The base carries a six-legged positioning stage and houses its wiring. Angles run from X about the centre.

- Six feet in pairs at -90°, 30° and 150°: 79 mm out, 12 mm either side. Each has a 12 mm boss 4.5 mm long, a 20.5 mm flange, a nut reached from below, and two M2 screws 8.4 mm from its middle, at 62° (anticlockwise foot) or 118° to the pair's radius.
- Cable hub, 95 mm: three M3 screws 31 mm out at the pair angles; 3 mm dowels 37.5 mm out at 30° and 150°.
- Six 16 mm wide plugs pass 30 mm out, every 60° from 0°.
- Beneath: a lidded circuit board, its screws 24 mm out at the pair angles. Its connector faces +Y, 6.5 mm above the table: flange 56.8 mm wide, screws 51.2 mm apart.
- Fixing: M6 on a 25 mm grid; three M4 on a 190 mm circle at the pair angles.
- Earth: an M4 screw from above, 52.5 mm out at 0°, holds the wire that bonds the top plate to the base.
- Load 72 N; 150 a year.

Nearly everything meets on two parallel faces, so I mill one plate of 6061-T6: a 200 mm disc, 10 mm thick, with flats 75 mm from the centre. At 150 a year a casting would still need nearly all of this machining.

An 80 mm well, 8 mm deep, takes the board, and a 35 mm duct leads to the connector. That leaves a 2 mm floor, too thin a grip for the hub's screws, so three ribs keep 4 mm there. A rebate, 2.7 mm deep, sinks the lid and its screw heads above the table.

Each foot gets a 12 mm bore for its boss and a 9 mm hole for its nut. The plugs pass through 17 mm holes. M6 heads sink into counterbores 6.5 mm deep, and the M4 screws sit in notches open to the rim. More pockets beneath save weight.

The skin over the connector's body is only 0.9 mm thick, but it carries no load.

The model, in CadQuery:

```python
"""Base."""

import math
import cadquery as cq

CORNERS = (-90, 30, 150)  # the lower pairs of joints
SIDES = (-30, 90, 210)  # the upper pairs, the base's flats and the cable clamps
FOOT_OUT, FOOT_APART = 79, 24
STRUTS = (1, 2, 3, 4, 5, 6)
EDGE = 0.3
CLEAR = {1.6: 1.7, 2: 2.4, 2.5: 2.9, 3: 3.4}  # clearance holes, ISO 273
SLIP = 0.02
BASE_D, BASE_T, BASE_FLAT = 200, 10, 75
BASE_BEVEL, BASE_BEVEL_ANGLE, BASE_CHAMFER = 6, 30, 1
FIX_CIRCLE, FIX_D, NOTCH_D, NOTCH_DEPTH, NOTCH_FLARE = 190, 4.4, 10, 6.6, 24  # for M4 socket screws
TABLE_HOLES = [(75, 0), (-75, 0)] + [(x, y) for x in (25, -25) for y in (50, -50)]  # M6 on an optical table's 25 mm grid
TABLE_D, TABLE_BORE, TABLE_DEPTH = 6.6, 11, 6.5
EARTH_AT = (52.5, 0)
BASE_TAPS = [EARTH_AT] + [(side * x, y) for x, y in ((60, 0), (30, -83.5)) for side in (-1, 1)]  # M4
WELL_D, WELL_DEPTH, DUCT_W = 80, 8, 35  # cable well and duct in the underside
RIB_H, RIB_FROM, RIB_ANGLE = 2, 27.5, 14  # three ribs in the well's floor give the hub's screws 4 mm of grip
MOUTH_W, MOUTH_FROM, MOUTH_DEPTH = 47.4, 57.5, 9.1  # the duct's mouth takes the connector
REBATE_D, REBATE_DEPTH, LEDGE = 95, 2.7, 3
RELIEF_D, RELIEF_OUT, REAR_RELIEF = 21, 59.5, (41.5, 61)  # lightening pockets under the corners and beside the duct
SIDE_POCKET, POCKET_R = (51, 71, 44), 4.5  # from, to and angle of two more
LID_CIRCLE = 87
LID_ANGLES = (45, 135, 225, 315)
DROP_D, DROP_OUT = 17, 30  # a strut's two leads pass the base with their plug on
PLUG_W = 56.8
PLUG_SCREWS = 51.2
PLUG_SEAT, PLUG_Z = 73.5, 6.5  # a hood must be less than 13 high to clear the table
PLUG_THREAD_DEPTH = 6
HUB_SCREW_OUT, HUB_DOWEL_OUT = 31, 37.5
HUB_DOWEL_D = 3
STEM_NUT_ROOM = 9
SOCKET_D = 20.5
SOCKET_SINK = 0.5
SOCKET_BOSS_D = 12
SOCKET_BOSS_L = 4.5
SOCKET_SCREW_OUT, SOCKET_TURN = 8.4, 28
BASE_SOCKET_SCREWS = (0, 180)
SOCKET_BORE_D = 4.3
FOOT_SCREW_SEAT = 1.7
HARNESS_SCREW_OUT = 24


def sin(degrees):
    return math.sin(math.radians(degrees))


def cos(degrees):
    return math.cos(math.radians(degrees))


def polar(radius, angle, across=0):
    """A point so far out along a direction, and so far to its left."""
    return (radius * cos(angle) - across * sin(angle), radius * sin(angle) + across * cos(angle))


def turned(body, angle):
    return body.rotate((0, 0, 0), (0, 0, 1), angle)


def three_flats(diameter, flat, height):
    triangle = turned(cq.Workplane("XY").polygon(3, 4 * flat).extrude(height), CORNERS[0])
    return cq.Workplane("XY").circle(diameter / 2).extrude(height).intersect(triangle)


def sector(inner, outer, angle, corner, depth):
    """A piece of a ring with round corners, about +x."""
    return (
        cq.Workplane("XY")
        .moveTo(*polar(inner, -angle / 2))
        .lineTo(*polar(outer, -angle / 2))
        .threePointArc((outer, 0), polar(outer, angle / 2))
        .lineTo(*polar(inner, angle / 2))
        .threePointArc((inner, 0), polar(inner, -angle / 2))
        .close()
        .extrude(depth)
        .edges("|Z")
        .fillet(corner)
    )


FEET = {n: polar(FOOT_OUT, CORNERS[n // 2 % 3], FOOT_APART / 2 * (1 if n % 2 else -1)) for n in STRUTS}
FOOT_TURN = {n: CORNERS[n // 2 % 3] + 90 + SOCKET_TURN * (-1 if n % 2 else 1) for n in STRUTS}  # the screws lie across the lean
FOOT_SCREWS = [
    (FEET[n][0] + SOCKET_SCREW_OUT * cos(FOOT_TURN[n] + a), FEET[n][1] + SOCKET_SCREW_OUT * sin(FOOT_TURN[n] + a))
    for n in STRUTS
    for a in BASE_SOCKET_SCREWS
]
FIX_HOLES = [polar(FIX_CIRCLE / 2, a) for a in CORNERS]
HUB_SCREWS = [polar(HUB_SCREW_OUT, a) for a in CORNERS]
LID_SCREWS = [polar(LID_CIRCLE / 2, a) for a in LID_ANGLES]
HUB_DOWELS = [polar(HUB_DOWEL_OUT, a) for a in CORNERS[1:]]
HARNESS_SCREWS = [polar(HARNESS_SCREW_OUT, a) for a in CORNERS]
HARNESS_TURN = {1: -60, 6: 0, 2: 60, 3: 120, 4: 180, 5: 240}  # where each strut's leads go down
DROPS = [polar(DROP_OUT, a) for a in HARNESS_TURN.values()]
RELIEFS = [polar(RELIEF_OUT, a) for a in CORNERS] + [(side * REAR_RELIEF[0], REAR_RELIEF[1]) for side in (-1, 1)]
SOCKET_HOLE_DEPTH = SOCKET_SINK + SOCKET_BOSS_L + 0.5


def notch(angle):
    """The flared notch round a fixing screw, open to the rim."""
    x, y = polar(NOTCH_D / 2, 90 + NOTCH_FLARE)
    far = polar(2 * NOTCH_D, NOTCH_FLARE)
    plane = cq.Workplane("XY", origin=(FIX_CIRCLE / 2, 0, BASE_T))
    flare = (
        plane.polyline([(x, -y), (x + far[0], -y - far[1]), (x + far[0], y + far[1]), (x, y)])
        .close()
        .extrude(-NOTCH_DEPTH)
    )
    return turned(plane.circle(NOTCH_D / 2).extrude(-NOTCH_DEPTH).union(flare), angle)


def keyhole(diameter, width, length, depth):
    """A round pocket with a duct to the rear."""
    duct = cq.Workplane("XY").center(0, length / 2).rect(width, length).extrude(depth)
    return cq.Workplane("XY").circle(diameter / 2).extrude(depth).union(duct)


def rear_pocket(width, start, depth):
    """Open to the rear flat."""
    length = BASE_FLAT + 3 * POCKET_R - start
    return (
        cq.Workplane("XY")
        .center(0, start + length / 2)
        .rect(width, length)
        .extrude(depth)
        .edges("|Z")
        .fillet(POCKET_R)
    )


HUB_SCREW_SEAT = WELL_DEPTH - RIB_H
WELL = keyhole(WELL_D, DUCT_W, BASE_FLAT, HUB_SCREW_SEAT)
MOUTH = rear_pocket(MOUTH_W, MOUTH_FROM, MOUTH_DEPTH)
# the floor inside and between the ribs
WELL_MIDDLE = keyhole(2 * RIB_FROM, DUCT_W, BASE_FLAT, WELL_DEPTH)
WELL_BAY = sector(RIB_FROM - 2 * POCKET_R, WELL_D / 2, 360 / len(SIDES) - RIB_ANGLE, POCKET_R, WELL_DEPTH)
REBATES = [
    keyhole(REBATE_D, DUCT_W + 2 * LEDGE, BASE_FLAT, REBATE_DEPTH),
    rear_pocket(MOUTH_W + 2 * LEDGE, MOUTH_FROM - LEDGE, REBATE_DEPTH),
]
FLANGE_SEAT = rear_pocket(PLUG_W + 2 * POCKET_R, PLUG_SEAT, BASE_T)

base = three_flats(BASE_D, BASE_FLAT, BASE_T).faces(">Z").edges("%LINE").chamfer(BASE_CHAMFER)
rim, drop = BASE_D / 2 + 1, (BASE_BEVEL + 1) * math.tan(math.radians(BASE_BEVEL_ANGLE))
bevel = (
    cq.Workplane("XZ")
    .polyline([(BASE_D / 2 - BASE_BEVEL, BASE_T), (rim, BASE_T - drop), (rim, BASE_T)])
    .close()
    .revolve(360, (0, 0, 0), (0, 1, 0))
)
base = base.cut(bevel)
for angle in CORNERS:
    base = base.cut(notch(angle))
for pocket in (WELL, WELL_MIDDLE, MOUTH, FLANGE_SEAT, *REBATES):
    base = base.cut(pocket)
for angle in SIDES:
    base = base.cut(turned(WELL_BAY, angle))
for angle in SIDES[::2]:
    base = base.cut(turned(sector(*SIDE_POCKET, POCKET_R, WELL_DEPTH), angle))

underside = cq.Workplane("XY")
top = cq.Workplane("XY", origin=(0, 0, BASE_T))
socket_floor = cq.Workplane("XY", origin=(0, 0, BASE_T - SOCKET_SINK))
plug_face = cq.Workplane("XZ", origin=(0, PLUG_SEAT, PLUG_Z))
feet = list(FEET.values())

base = base.copyWorkplane(underside).pushPoints(RELIEFS).circle(RELIEF_D / 2).cutBlind(WELL_DEPTH)
for places, d in (
    (FIX_HOLES, FIX_D),
    (TABLE_HOLES, TABLE_D),
    (DROPS, DROP_D),
    (HUB_SCREWS, CLEAR[3]),
    (HUB_DOWELS, HUB_DOWEL_D + SLIP),
    (LID_SCREWS, 2),
    (FOOT_SCREWS + HARNESS_SCREWS, CLEAR[2]),
    (feet, STEM_NUT_ROOM),
):
    base = base.copyWorkplane(top).pushPoints(places).hole(d, BASE_T)
base = base.copyWorkplane(top).pushPoints(TABLE_HOLES).cskHole(TABLE_BORE, TABLE_BORE + 2 * EDGE, 90, TABLE_DEPTH)
base = base.copyWorkplane(top).pushPoints(BASE_TAPS).cskHole(4, 4 + 2 * EDGE, 90, BASE_T)
base = base.copyWorkplane(top).pushPoints(feet).hole(SOCKET_D + 0.2, SOCKET_SINK)
base = (
    base.copyWorkplane(socket_floor)
    .pushPoints(feet)
    .cskHole(SOCKET_BOSS_D, SOCKET_BOSS_D + 2 * EDGE, 90, SOCKET_HOLE_DEPTH - SOCKET_SINK)
)
base = base.copyWorkplane(underside).pushPoints(FOOT_SCREWS).circle(SOCKET_BORE_D / 2).cutBlind(FOOT_SCREW_SEAT)
base = (
    base.copyWorkplane(plug_face)
    .pushPoints([(side * PLUG_SCREWS / 2, 0) for side in (-1, 1)])
    .circle(1)
    .cutBlind(PLUG_THREAD_DEPTH)
)

result = base
```
